The mast of a wrapping robot is a steel box 2,552 mm long with a 100 mm slot down its back, through which a trolley carries the film. The part wanted closes the middle of that slot, to keep film tails, dirt and stray fingers off the lifting chain. Measure across from the slot's centreline.
- The trolley's two legs pass through the slot at 40 to 46 mm on each side, along the whole travel.
- The trolley's back runs 5 mm behind the two end brackets that carry this part.
- Those brackets have M5 threads 18 mm either side of centre, 22 mm from each end of the mast. They also have gaps from 33 to 39 mm each side, 15 mm deep.
- It must come out through the top of the mast with the trolley in place. The trolley's crossbars lie 14 mm in from the brackets' rear faces; the notch in the mast's cap is 78 mm wide and reaches 11.5 mm in from them.
- Nobody leans on it in normal use. 250 a year.

A flat strip 2.5 m long would flap, so the part needs edges that stand up. A cold-rolled steel channel, 74 wide, 11 deep and 1.5 thick, has them already: it is sawn to the mast's length, drilled four times and powder-coated.

Its sides lie at 37 mm, 3 mm inside the trolley's legs. The flanges point into the mast and slide through the gaps in the end brackets, so the cover can be drawn out lengthwise. Its back is 1.5 mm thick, which leaves 3.5 mm to the passing trolley.

The flanges make it about 44 times as stiff as the same strip left flat (920 against 21 mm⁴). It is still held only at its ends: if they turn freely, some 38 N in the middle bows it 64 mm and brings the flanges' edges to mild steel's yield point, 235 N/mm². Anything more bends it for good, toward the chain, so it is no guard against a push.

Nor does it keep out film and fingers by itself. On each side 13 mm stays open, between the cover at 37 mm and the slot's edge at 50 mm: a finger fits, and the chain runs only some 80 mm in, where ISO 13857 asks for 120 mm behind a gap so wide. Brushes alone won't do: bristles that let the trolley's legs through let a finger through too.

So the mast's designer is asked to bring the slot's edges in from 50 to 45 mm. That leaves 8 mm open, behind which 20 mm is enough. The trolley's designer is asked to mill its legs on the outside from 46 to 43 mm where they pass the slot, which leaves them 3 mm thick and 2 mm clear of its edges. The carriage's designer is asked to move the 5 mm lead, which passes the slot at 43.5 mm, in to 41 mm, together with its hole in the back plate; that leaves 1.5 mm on each side of it.

Against film and dirt, the mast's designer is also asked for a brush strip riveted inside each edge, between the end brackets, with bristles that reach the flanges. Its holder must stay 48 mm or more from the centreline, for inside the mast the trolley's legs still reach out to 46 mm. The cover suits all this at its 74 mm width. Until the mast, the trolley and the lead are changed, a finger can still reach the chain. Even then, one that pushes the cover in can reach it: 10 N in the middle bows the cover some 17 mm, which widens the 8 mm gap to about 19 mm, and for that the chain again lies too near.

CAD program (CadQuery, mm):

```python
"""Slot cover.

x = 0 on the slot's centreline, y = 0 on the cover's outer face with the flanges toward +y; z runs up the mast from its hinge, 660 above its lower end.
"""

import cadquery as cq

SIDES = (-1, 1)  # left, right
CLEAR = {3: 3.4, 4: 4.5, 5: 5.5, 6: 6.6, 8: 9, 10: 11, 12: 13.5}  # clearance holes
MAST_Z = (-660, 1892)
STAY_SCREW = 22
STRIP_Y = 37  # leaves 13 open on each side, and 8 once the slot's edges are brought in to 45
STRIP_T = 1.5
STRIP_SCREW_Y = 18
STRIP_FLANGE = 11
STRIP_SCREWS = [(side * STRIP_SCREW_Y, z) for side in SIDES for z in (MAST_Z[0] + STAY_SCREW, MAST_Z[1] - STAY_SCREW)]

strip = (
    cq.Workplane("XY", origin=(0, 0, MAST_Z[0]))
    .moveTo(-STRIP_Y, 0)
    .lineTo(STRIP_Y, 0)
    .lineTo(STRIP_Y, STRIP_FLANGE)
    .lineTo(STRIP_Y - STRIP_T, STRIP_FLANGE)
    .lineTo(STRIP_Y - STRIP_T, STRIP_T)
    .lineTo(-STRIP_Y + STRIP_T, STRIP_T)
    .lineTo(-STRIP_Y + STRIP_T, STRIP_FLANGE)
    .lineTo(-STRIP_Y, STRIP_FLANGE)
    .close()
    .extrude(MAST_Z[1] - MAST_Z[0])
)
screw_holes = cq.Workplane("XZ").pushPoints(STRIP_SCREWS).circle(CLEAR[5] / 2).extrude(-STRIP_FLANGE)

result = strip.cut(screw_holes)
```
